- Backs up a drone's thin plastic cover where two antenna masts stand on it. It lies against the underside of the cover.
- Datum: the middle of the cover, mm.
- Masts at x = −50 and +50. Each has a 13 mm spigot for its lead that comes down through the cover, and three M3 screws from below on a 10.5 radius, at 90°, 210° and 330°.
- Six posts below, at radius 84, every 60° from 30°. M3 screws come down through the cover into them.
- Load: a 50 N sideways knock on an antenna, 68 above the cover.
- The flat strip of the cover's underside is 155.7 wide in x. Beyond it the cover curves upward, at first on a 9.5 radius.
- Dry side of the cover, but damp air. Every gram counts in flight.
- 100 a year.

A 50 N knock at 68 mm puts 3.4 N·m into a mast's foot. The plastic cover would flex and crack there, so the plate has to carry that moment to the six posts, with the cover merely pinched between mast and plate.

A hexagon does it with little metal: 156 mm across flats, with a post in each 8 mm rounded corner. It runs 0.15 mm past the flat strip on each side, where the cover has curved up and away from it by only about 0.001 mm, so it still lies flat. I cut it from 2 mm 6061 by laser and anodise it.

The middle carries nothing, so it is open: a window 64 mm wide between the masts, with ribs about 10 mm wide along the sloping edges. The window's side is still 7 mm from the nearest mast screw hole. The mast holes are 13.5 mm, half a millimetre over the spigots, so the screws locate the masts.

CAD program (build123d, mm):

```python
"""Mast plate. Under the canopy, it takes a knock on the masts to the posts."""

import math
from build123d import *

CLEAR = {3: 3.4, 4: 4.5, 5: 5.5}  # clearance holes, ISO 273 medium
ARMS = 6
BODY_FLAT = 172
PLATE_T = 2
PLATE_CORNER_R = 8
POST_R = 84
MAST_PLATE_FLAT = 78
MAST_PLATE_RIB = 10
MAST_PLATE_WINDOW = 64
MAST_X = 50
MAST_SCREW_R = 10.5
MAST_HOLE_D = 13.5


def polar(radius, count, start=0):
    return [(radius * math.cos(a), radius * math.sin(a)) for a in (math.radians(start + 360 / count * k) for k in range(count))]


POSTS = polar(POST_R, ARMS, 30)
MAST_SCREWS = polar(MAST_SCREW_R, 3, 90)
CANOPY_HOLES = {CLEAR[3]: POSTS + [(s * MAST_X + x, y) for s in (-1, 1) for x, y in MAST_SCREWS], MAST_HOLE_D: [(-MAST_X, 0), (MAST_X, 0)]}

with BuildSketch() as window:
    RegularPolygon(MAST_PLATE_FLAT - MAST_PLATE_RIB, ARMS, major_radius=False, rotation=30)
    Rectangle(MAST_PLATE_WINDOW, 2 * BODY_FLAT, mode=Mode.INTERSECT)
    fillet(window.vertices(), PLATE_CORNER_R)
with BuildPart() as plate:
    with BuildSketch() as outline:
        RegularPolygon(MAST_PLATE_FLAT, ARMS, major_radius=False, rotation=30)
        fillet(outline.vertices(), PLATE_CORNER_R)
        add(window.sketch, mode=Mode.SUBTRACT)
        for d, places in CANOPY_HOLES.items():
            with Locations(*places):
                Circle(d / 2, mode=Mode.SUBTRACT)
    extrude(amount=PLATE_T)

result = plate.part
```
